The lower right wall of a robot cell needs an opaque infill that also lets the cell's cables out to the control rack.

The frame round it is made of 45 mm bars and leaves an opening 995 mm wide and 1,132.5 mm high, whose lower edge is 45 mm above the floor. The bars have grooves 10 mm wide and 14 mm deep on all four sides. A rubber channel for a 3 mm sheet lines them and takes up the bottom 3 mm. The wall is built flat on the floor and the infill is slid in by hand before the last bar closes it.

The cables pass in a bundle up to 70 mm thick, in a rubber grommet made for an 80 mm hole. Its centre is 120 mm in from the upright on the storage side and 120 mm above the floor. People and trolleys bump the wall. We need 150 a year.

The rubber channel sets the thickness at 3 mm, so the choice is the metal. Steel of this size weighs about 28 kg; 5052 aluminium weighs 9.5 kg, and one person can slide it into the grooves. It is laser-cut and powder coated, with no bends, since the frame holds all four edges.

The sheet is 1,017 x 1,154.5 mm, so it reaches 11 mm into each groove. That is as deep as the channel allows, and a knock that bows the sheet will not pull an edge out. The corners have 2 mm radii, so they do not cut the rubber.

The 80 mm hole sits low on the storage side, with 80 mm of visible sheet between it and the upright, and 35 mm below it. That leaves room for the grommet's 6 mm lip.

The part in build123d (millimetres):

```python
"""Entry panel, seen from outside the cell: the origin is the middle of the sheet, x points to the storage side and y up."""

from collections import namedtuple
from functools import cache
from build123d import *

DEPTH = 1720
BAR = 45
HALF = BAR / 2
REAR_BAY = 635
WAIST = 1200
SIDE_RAIL_L = DEPTH - REAR_BAY - 2 * BAR
PANEL_T = 3
PANEL_BITE = 11
LOW_H = WAIST - HALF - BAR
Opening = namedtuple("Opening", "w h t")
SIDE_PANEL = Opening(SIDE_RAIL_L, LOW_H, PANEL_T)
WALL_PORT_Y, WALL_PORT_Z, WALL_PORT_D = -800, 120, 80  # cable entry in the right wall: its middle from the storage's face and from the floor, and its diameter


def panel_size(opening):
    return opening.w + 2 * PANEL_BITE, opening.h + 2 * PANEL_BITE


def panel(opening, port=None):
    with BuildPart() as sheet:
        with BuildSketch():
            RectangleRounded(*panel_size(opening), 2)
            if port:
                with Locations(port):
                    Circle(WALL_PORT_D / 2, mode=Mode.SUBTRACT)
        extrude(amount=opening.t / 2, both=True)
    return sheet.part


SIDE_MID_Y = -(REAR_BAY + DEPTH) / 2
LOW_MID_Z = BAR + LOW_H / 2


@cache
def make_entry_panel():
    return panel(SIDE_PANEL, (WALL_PORT_Y - SIDE_MID_Y, WALL_PORT_Z - LOW_MID_Z))


result = make_entry_panel()
```
